This lever turns the push and pull of a link into the swing of a brush shaft.

- Datum: outer face of the flange on the shaft's rear bush. Distances run rearward.
- Shaft: 7.96 mm in diameter, ending at 17 mm. It has a flat 0.5 mm deep and 10 mm long, centred at 8.6 mm. With the brush plumb, the flat faces up to the left at 45 degrees.
- Link pin: a shoulder screw with 7 mm of M3 thread, seated at 17 mm. It sits 15 mm from the shaft's axis, up to the right at 45 degrees with the brush plumb.
- The shaft must not creep forward through its bush by more than 0.3 mm.
- Motion: about 42 degrees each way, 35 times a minute. A guard lies 21.7 mm above the axis, and a gear's teeth turn 9.5 mm below it.
- Load: 190 N from the link if the brush jams in mid-swing.
- 400 a year, indoors and dry.

Besides being a lever, the rocker can hold the shaft endways. It is therefore one solid 16.8 mm long: its rear face is the link's seat at 17 mm, and its front face stands 0.2 mm from the bush's flange and stops the shaft there.

It is milled from 6061 flat bar and anodised. The jam load bends the arm where it leaves the hub with 190 x 7 = 1,330 N mm. Over a section 13 x 16.8 mm that is about 3 MPa, little for aluminium.

The hub is 16 mm across: it clears the gear by 1.5 mm and leaves a 4 mm wall for the thread of an M4 set screw. The screw enters square to the arm and presses on the flat, so the arm's angle to the brush is fixed.

The arm tapers to an end of 5 mm radius, which passes 1.8 mm under the guard. The pin's M3 thread is 9 mm deep and takes all 7 mm of the screw.

The model, in CadQuery:

```python
"""Rocker. z = 0 is its rear face, the link's seat at 17 mm, and z runs forward; x runs from the shaft's axis along the arm."""

from math import acos, cos, sin
import cadquery as cq

PITCH = 0.5
BRUSH_SHAFT = 8
ROCKER = 15
ROCKER_L = 16.8
ROCKER_HUB = 16
LINK_W = 10

hub, eye = ROCKER_HUB / 2, LINK_W / 2
lean = acos((hub - eye) / ROCKER)
c, s = cos(lean), sin(lean)

rocker = (
    cq.Workplane("XY")
    .moveTo(hub * c, hub * s)
    .threePointArc((-hub, 0), (hub * c, -hub * s))
    .lineTo(ROCKER + eye * c, -eye * s)
    .threePointArc((ROCKER + eye, 0), (ROCKER + eye * c, eye * s))
    .close()
    .moveTo(0, 0)
    .circle(BRUSH_SHAFT / 2)
    .extrude(ROCKER_L)
)

# Set screw's hole, from the side of the hub into the bore, square to the arm
rocker = rocker.cut(
    cq.Workplane("XZ", origin=(0, hub, ROCKER_L / 2)).circle(4 / 2).extrude(hub)
)

# Blind thread, drilled three pitches deeper.
tap = cq.Workplane("XY", origin=(ROCKER, 0, 0))
rocker = rocker.cut(tap.circle((3 - PITCH) / 2).extrude(9 + 3 * PITCH))
rocker = rocker.cut(tap.circle(3 / 2).extrude(9))

result = rocker
```
